The removable bin of a robot vacuum has to hold 50 g or 200 ml of dust, keep it in when the fan stops, and survive rinsing and drops. From the robot's centre and the floor, its well spans x 14.6 to −88.6 and y ±66.6 with R20.6 front and R45.6 rear corners, and has a shelf 32.5 up behind x −21 and, on each side at x −32, a recess for the latches, 22 long, out to y ±78 and down to 36.5; dirty air rises through a 50 × 5 opening at x 2 under a foam ring whose top is 16.1 up, and the fan draws through a 28 mm hole at x −60 under a ring 33.3 up, both rings to be squeezed 0.8. A filter, 98.7 × 128.7 and 1.9 thick, with a 28 mm hole at x −60 and two cups, 27 × 23 at x −28 and y ±14.5, that hang down to 42.5, lies under a cover that bears on it at 52.3 and on the bin at 56; the cover's hooks, 10 wide at x −32, reach to 0.2 outside the bin's sides at a height of 43.75, and we make 100,000 a year.

I mould the box in PP, which takes water and knocks, with walls of 1.3 mm and 1 degree of draft, 0.6 on the chute, its posts and the chimney. It is stepped to use the well: 15.3 above the floor in front, 32.5 over the fan. The two parts hold about 113 ml each, and the filter's cups take 9, so there are nearly 220 in all.

The dirty air enters through a chute that rises 21.4 mm above the box's floor. About 95 ml of dust fit round it below its mouth and can't fall back when the fan stops. As 200 ml must stay in, an open mouth would miss by about 105, so a flap lies over it: 0.3 mm silicone, 54 × 12, which the air lifts and which falls shut when the fan stops. Two 3 mm posts along the chute's front carry it level with the mouth. Their 1.6 mm pins pass through it 2.8 from its front edge and are staked to heads 3 across, and its rear edge laps 0.5 beyond the chute. Upright, it reaches a height of 46, clear of the filter. Holding it open takes about 35 Pa by my estimate, which brings the air from 1.7 to about 1.6 litres a second. A chimney of 28 mm bore runs from the fan's hole up to the filter, so only filtered air gets down it.

The filter lies on a step 1.3 wide at a height of 50.4. On each side a small ledge stands out 0.9 mm at a height of 44 for the cover's hook, which gives it 0.7 of bite. The ledges are open downward, so the mould needs no slides.

The part in CadQuery (millimetres):

```python
"""Dust box."""

import math
import cadquery as cq

THIN = 1.3
DRAFT = 1
RIB_DRAFT = 0.6
INLET_X = 2
THROAT_L, THROAT_W = 50, 5  # about 1.6 litres a second rise here at 6.5 m/s
BOX_FRONT, BOX_REAR, BOX_HALF, BOX_FRONT_R, BOX_REAR_R, BOX_STEP_X = 14, -88, 66, 20, 45, -20
BOX_Z, BOX_SHELF_Z, FILTER_Z, BOX_TOP, CHUTE_TOP, CHIMNEY_D = 15.3, 32.5, 50.4, 56, 38, 28
LATCH_X = -32
LATCH_W = 10
LATCH_Z = 44
FAN_X = -60
POST_D, PIN_D, PIN_L = 3, 1.6, 1.8  # the pins pass through the chute's flap, 0.3 thick, and are staked over it


def lean(height, angle=DRAFT):
    return abs(height) * math.tan(math.radians(angle))


SIDES = (1, -1)
FAN = (FAN_X, 0)
FLAP_POSTS = [(INLET_X + 4.9, s * 16) for s in SIDES]


def pad(length, width, x=0, y=0):
    """A rectangle about x, y."""
    return cq.Sketch().push([(x, y)]).rect(length, width).reset()


def box_outline(grow):
    front, rear, half = BOX_FRONT + grow, BOX_REAR - grow, BOX_HALF + grow
    return (
        cq.Sketch()
        .polygon([(rear, -half), (front, -half), (front, half), (rear, half), (rear, -half)])
        .vertices("<X")
        .fillet(BOX_REAR_R + grow)
        .reset()
        .vertices(">X")
        .fillet(BOX_FRONT_R + grow)
        .reset()
    )


def throat_outline(grow):
    return pad(THROAT_W + 2 * grow, THROAT_L + 2 * grow, INLET_X).vertices().fillet(2 + grow).reset()


def drafted(sketch, root, tip, angle=RIB_DRAFT):
    """Extrudes a sketch from the height root to the height tip, toward which it narrows by the draft angle."""
    return cq.Workplane("XY", origin=(0, 0, root)).placeSketch(sketch).extrude(tip - root, taper=angle)


def bosses(spots, root, tip, d, angle=RIB_DRAFT):
    """Drafted round bosses or cores, d across at their tips."""
    cone = cq.Solid.makeCone(d / 2 + lean(tip - root, angle), d / 2, tip - root)
    return cq.Workplane("XY", origin=(0, 0, root)).pushPoints(spots).eachpoint(lambda loc: cone.moved(loc), True)


def tub(grow, top, shelf, bottom, step_x):
    """The stepped form of the dust box, outside or inside: deep in front, shallow over the fan."""
    step = pad(200, 200, step_x - 100 + lean(shelf - bottom + 1))
    return drafted(box_outline(grow), top, bottom, DRAFT).cut(drafted(step, bottom - 1, shelf, DRAFT))


def hook(corners, width, angle=DRAFT):
    """A ledge, or the block behind it, of the profile (u, z), with draft on its sides toward its foot."""
    heights = [c[1] for c in corners]
    return (
        cq.Workplane("XZ")
        .polyline(corners)
        .close()
        .extrude(width, both=True)
        .intersect(drafted(pad(200, width), max(heights) + 0.1, min(heights) - 0.1, angle))
    )


box = tub(-THIN, BOX_TOP - 1, BOX_SHELF_Z, BOX_Z, BOX_STEP_X)
box = box.union(drafted(box_outline(0), BOX_TOP, FILTER_Z - THIN, DRAFT))

block = hook([(-2, FILTER_Z - 1), (-2, LATCH_Z), (-0.22, LATCH_Z), (-0.15, FILTER_Z - 1)], LATCH_W + 3)
ledge = hook([(-1, LATCH_Z + 5), (-1, LATCH_Z), (0.9, LATCH_Z), (0.9, LATCH_Z + 1.2), (-0.3, LATCH_Z + 5)], LATCH_W)
for part in (block, ledge):
    for s in SIDES:
        box = box.union(part.rotate((0, 0, 0), (0, 0, 1), s * 90).translate((LATCH_X, s * BOX_HALF, 0)))

box = box.cut(tub(-2 * THIN, BOX_TOP + 1, BOX_SHELF_Z + THIN, BOX_Z + THIN, BOX_STEP_X + THIN))
box = box.cut(drafted(box_outline(-THIN), BOX_TOP + 1, FILTER_Z, DRAFT))

# the chute and the flap on its posts keep the dust from falling back; the chimney leads clean air down to the fan
box = (
    box.union(drafted(throat_outline(THIN + 0.2), BOX_Z + 0.5, CHUTE_TOP))
    .union(bosses(FLAP_POSTS, BOX_Z + 0.5, CHUTE_TOP, POST_D))
    .union(bosses(FLAP_POSTS, CHUTE_TOP - 0.5, CHUTE_TOP + PIN_L, PIN_D))
    .cut(drafted(throat_outline(0.3), BOX_Z - 1, CHUTE_TOP + 1))
    .union(bosses([FAN], BOX_SHELF_Z + 0.5, FILTER_Z, CHIMNEY_D + 2 * THIN))
    .cut(bosses([FAN], BOX_SHELF_Z - 1, FILTER_Z + 1, CHIMNEY_D))
)

result = box
```
